A camera cradle tilts between two uprights on top of a robot's mast. One design serves both sides; ten a year.

Datum: middle of the foot, on the face toward the cradle; mm.

- Base below, 50 deep, its edges flush with this part's: two 3 mm dowels, 6 proud, at y ±10, 4 behind the face.
- Corner plates on both edges: M3 at heights 9 and 24, 4 behind the face.
- Tilt axis at height 116. One side takes a bearing 6 x 13 x 5, the other locks a 13 mm stub head 5 long.
- The cradle tilts 90 degrees each way and must be stopped at 93. Its 3 mm pin stands 2 into this part, 20.5 below the axis.
- Outer face: guard-cage bar, M4 at y ±15, height 94; potentiometer, M2.5 at y ±15, height 110.
- Load: 130 N fore and aft on the cage, 257 above the foot.
- Outdoors, dusty.

One design has to hold a bearing on one side and lock a stub on the other. Both are 13 mm across and 5 long, so a single seat serves, with set-screw threads from both edges for the stub. A 10.5 mm hole behind it leaves a shoulder and lets a shaft pass.

The part is milled from 6061-T6 flat bar, 50 x 8 mm and 130 high, seat side first; the edge holes follow in a jig. The cage load gives 130 x 257 = 33 N m at the foot, and 33,000 / 3,333 = 10 MPa on the full section. The 8 mm thickness puts the dowels and the corner plates' M3 threads on its middle line. The set-screw threads lie 3 mm behind the seat face, so that the screws bear fully on the 5 mm stub head.

The tilt stop is an arc groove in the seat face, 3.8 mm wide and 2.5 deep. Its ends meet the pin at 93 degrees, so the stop needs no extra piece.

The model, in build123d:

```python
"""Yoke upright."""

import math
from build123d import *

X, Y, Z = Vector(1, 0, 0), Vector(0, 1, 0), Vector(0, 0, 1)
BOTH = (-1, 1)
PITCH = {1.6: 0.35, 2: 0.4, 2.5: 0.45, 3: 0.5, 4: 0.7, 5: 0.8, 6: 1.0}  # ISO metric coarse
CLEAR = {1.6: 1.8, 2: 2.4, 2.5: 2.9, 3: 3.4, 4: 4.5, 5: 5.5, 6: 6.6}  # ISO 273 medium
LEAD_IN = 0.5
GROOVE_PLAY = 0.4  # on each side of a stop pin
B686 = (6, 13, 5)
YOKE_Z = 598
TILT_Z = 724
FRAME_DEPTH, BASE_T, UPRIGHT_T, UPRIGHT_OVER, UPRIGHT_R = 50, 10, 8, 14, 8
GUSSET_UP = (19, 34)
CAGE_BAR_Z = 695
CAGE_BAR_H = 14
CAGE_SCREW_Y = 15
STUB_SET = 3
DOWEL, DOWEL_Y, DOWEL_HOLE = (3, 12), 10, 8  # under each upright
STOP_PIN = (3, 10)
HEAD_GROOVE = 2.5
TILT_RANGE = 90
HEAD_OVERRUN = 3
TILT_STOP_R = 20.5
POT_BOLT_Y = 15


def place(at, way=Z, x=None):
    """A location whose z points along way."""
    return Plane(origin=at, x_dir=x, z_dir=way).location


def boss(spots, way, d, length, mode=Mode.ADD):
    with Locations(*[place(p, way) for p in spots]):
        Cylinder(d / 2, length, align=(Align.CENTER, Align.CENTER, Align.MIN), mode=mode)


def drill(spots, way, d, depth):
    boss(spots, way, d, depth, Mode.SUBTRACT)


def tap(spots, way, m, depth):
    """A blind thread, drilled three pitches deeper."""
    drill(spots, way, m, depth)
    drill(spots, way, m - PITCH[m], depth + 3 * PITCH[m])


def sink(spots, way, d, depth):
    """A 90 degree countersink at the mouth of a hole of d."""
    with Locations(*[place(p, way) for p in spots]):
        Cone(d / 2 + depth, d / 2, depth, align=(Align.CENTER, Align.CENTER, Align.MIN), mode=Mode.SUBTRACT)


def seat(spots, way, d, depth):
    drill(spots, way, d, depth)
    sink(spots, way, d, LEAD_IN)


def outline(points, r=0, rounded=None):
    """A polygon, with the listed corners (or all) rounded."""
    with BuildSketch() as shape:
        Polygon(*points, align=None)
        if r:
            fillet([shape.vertices().sort_by_distance(Vector(points[k]))[0] for k in rounded or range(len(points))], r)
    return shape.sketch


def along_x(shape, xs, mode=Mode.ADD):
    """Extrudes a (y, z) sketch between two x."""
    extrude(Plane.YZ.offset(min(xs)) * shape, abs(xs[1] - xs[0]), dir=X, mode=mode)


def arc_slot(r, angles, width):
    """The groove in which a stop pin runs."""
    with BuildSketch() as shape:
        with BuildLine(mode=Mode.PRIVATE) as path:
            CenterArc((0, 0), r, angles[0], angles[1] - angles[0])
        SlotArc(path.edge(), width)
    return shape.sketch


def groove_ends(middle, ends, r):
    """Where the centres of a groove's round ends lie, for a pin that meets them at those angles."""
    return [middle + end - s * math.degrees(GROOVE_PLAY / r) for s, end in zip(BOTH, ends)]


UPRIGHT_DOWELS = [(UPRIGHT_T / 2, s * DOWEL_Y, 0) for s in BOTH]


def upright(height):
    """Origin on its foot, in the face that has the seat; height: up to the tilt axis."""
    half, top = FRAME_DEPTH / 2, height + UPRIGHT_OVER
    along_x(outline([(-half, 0), (half, 0), (half, top), (-half, top)], UPRIGHT_R, (2, 3)), (0, UPRIGHT_T))
    seat([(0, 0, height)], X, B686[1], B686[2])
    drill([(0, 0, height)], X, 10.5, UPRIGHT_T)
    drill(UPRIGHT_DOWELS, Z, DOWEL[0], DOWEL_HOLE)
    for s in BOTH:
        tap([(UPRIGHT_T / 2, s * half, z - BASE_T) for z in GUSSET_UP], -Y * s, 3, 7)
        drill([(STUB_SET, s * half, height)], -Y * s, CLEAR[3], 10)
        drill([(STUB_SET, s * half, height)], -Y * s, 3, half)


foot = YOKE_Z + BASE_T
with BuildPart() as post:
    upright(TILT_Z - foot)
    drill([(0, s * CAGE_SCREW_Y, CAGE_BAR_Z + CAGE_BAR_H / 2 - foot) for s in BOTH], X, 4, UPRIGHT_T)
    drill([(0, s * POT_BOLT_Y, TILT_Z - 6 - foot) for s in BOTH], X, 2.5, UPRIGHT_T)
    ends = groove_ends(-90, [s * (TILT_RANGE + HEAD_OVERRUN) for s in BOTH], TILT_STOP_R)
    along_x(Pos(0, TILT_Z - foot) * arc_slot(TILT_STOP_R, ends, STOP_PIN[0] + 2 * GROOVE_PLAY), (0, HEAD_GROOVE), Mode.SUBTRACT)  # for the cradle's stop pin

result = post.part
```
